A gesturing robot arm turns on this shaft. Distances are along its axis, positive toward the arm.

Two ball bearings, 20 x 32 x 7 with inner rings 23.8 across, sit at -1 to 6 and 20 to 27. The arm's hub, 10 thick, lies against a face at 47. It has a 17.2 bore and four holes for M3 on a 28 circle.

On the inner side is an overload clutch. From -28.5 to -5.5 come a spring, two pressure plates, a gear between linings, and a stop arm. Plates and stop arm must turn with the shaft but slide along it, and their bores will follow your shape; the gear has a 20.1 bore and must be free to slip. A self-locking M20 x 1 nut, 6 thick, closes the stack, and a spacer from -5.5 to -1 backs it. The clutch slips at 2.5 N m.

A child may pull sideways with 50 N, 405 mm from the axis. A cable to the elbow has to cross this joint. 40 a year.

The cable decides the form: along the axis it is only twisted, never dragged, so the shaft is hollow, with a 12 mm bore. The child's pull bends it with 50 × 0.405 = 20 N m. At 20 mm outside that makes 20,250 / 684 = 30 MPa, so the bore costs nothing that matters.

The M3 threads for the arm work harder. If the hub tips about the flange's edge, the furthest screw takes about 380 N. They are cut through a 6 mm flange, 36 mm across, and I choose 7075-T6 because its threads stand that and repeated service.

It is turned from bar. A 17 mm spigot centres the hub. A 23 mm shoulder bears on the outer bearing's inner ring only. Two flats, 17 mm apart, run from the inner end to -5. They key the plates and the stop arm and let them slide, while the gear turns on the round sides left between them. The M20 x 1 thread covers the last 8.5 mm, for the clutch nut.

The model, in CadQuery:

```python
"""Shoulder shaft."""

import cadquery as cq

SHOULDER_SHAFT = dict(outside=[(20, -35.5, -27), (20, -27, 27), (23, 27, 41), (36, 41, 47), (17, 47, 49.5)], bore=12, circle=28)
LEAD_IN = 0.4
SHAFT_FLAT = 8.5
SHAFT_FLAT_END = -5


def hollow_shaft(sizes, start):
    """Stacks steps (diameter, from, to) along Z, with a lead-in at both ends, outside and in."""
    steps = sizes["outside"]
    shaft = cq.Workplane("XY")
    for d, z0, z1 in steps:
        shaft = shaft.union(cq.Workplane("XY", origin=(0, 0, z0)).circle(d / 2).extrude(z1 - z0))
    shaft = shaft.faces(">Z").workplane().hole(sizes["bore"])
    shaft = shaft.faces("<Z or >Z").edges().chamfer(LEAD_IN)

    _, z0, z1 = steps[-2]
    bolts = (
        cq.Workplane("XY", origin=(0, 0, z0))
        .polarArray(sizes["circle"] / 2, start, 360, 4)
        .circle(3 / 2)
        .extrude(z1 - z0)
    )
    return shaft.cut(bolts)


# they key the clutch plates and the stop arm
flats = (
    cq.Workplane("XY", origin=(0, 0, -40))
    .pushPoints([(0, s * (SHAFT_FLAT + 12) / 2) for s in (1, -1)])
    .rect(20, 12 - SHAFT_FLAT)
    .extrude(SHAFT_FLAT_END + 40)
)

result = hollow_shaft(SHOULDER_SHAFT, 0).cut(flats)
```
